Please design the piece that joins a drone's rotor motor to its arm. Take the motor axis as the origin and the motor's flat underside as z = 0.

The motor has a 48 mm round foot with four M3 threads on a 32 mm circle, at 45° to the arm. Below are two clamps on the arm, each 8 mm long and 46 mm wide, with M3 threads in their flat tops at 24 mm each way along the arm and 19 mm each way across. The motor's shaft ends at z = -3 and carries a 12 mm clip that turns with it. The lower bearing, 16 mm outside, is open at the bottom and must not drop out. The arm's tube tops out at z = -8.

The rotor pulls up with 60 N at most and twists with 1.5 N m. Pesticide mist gets everywhere. We need 800 a year.

The piece has to be flat on both faces, light, and open in the middle for a turning clip. A laser-cut aluminium plate does that with no tooling, and anodising protects it from the mist.

- **Outline:** 58 × 48 mm covers both clamps and the motor's foot.
- **Thickness:** 3 mm, so the shaft's end stays flush with the underside. Between the clamp screws and the motor screws the bending moment is 30 N × 12.7 mm = 381 N mm. Across the centre hole, without help from the motor's foot, the section modulus is 34.5 × 3² / 6 = 52 mm³, so the stress is about 7 MPa.
- **Centre hole:** 13.5 mm. It clears the 12 mm clip by 0.75 mm all round, yet its rim reaches 1.25 mm under the 16 mm bearing and keeps it in.
- **Screw holes:** eight of 3.4 mm, four for the clamps and four for the motor.

CAD program (build123d, mm):

```python
"""Motor plate. Here z = 0 is the plate's underside; the motor's underside, the brief's z = 0, lies at z = 3."""

from build123d import *

CLEAR = {3: 3.4, 4: 4.5, 5: 5.5}  # clearance holes for metric screws
CLAMP_BOLT = 19  # from the tube's axis
MOTOR_CLAMP = 24  # each side of the motor
MOUNT_L, MOUNT_W, MOUNT_T, MOUNT_HOLE = 58, 48, 3, 13.5
MOTOR_SCREW_R = 16

with BuildPart() as plate:
    with BuildSketch():
        RectangleRounded(MOUNT_L, MOUNT_W, 5)
        Circle(MOUNT_HOLE / 2, mode=Mode.SUBTRACT)  # clears the E-clip; its rim keeps the lower bearing in
        with GridLocations(2 * MOTOR_CLAMP, 2 * CLAMP_BOLT, 2, 2):
            Circle(CLEAR[3] / 2, mode=Mode.SUBTRACT)
        with PolarLocations(MOTOR_SCREW_R, 4, 45):
            Circle(CLEAR[3] / 2, mode=Mode.SUBTRACT)
    extrude(amount=MOUNT_T)

result = plate.part
```
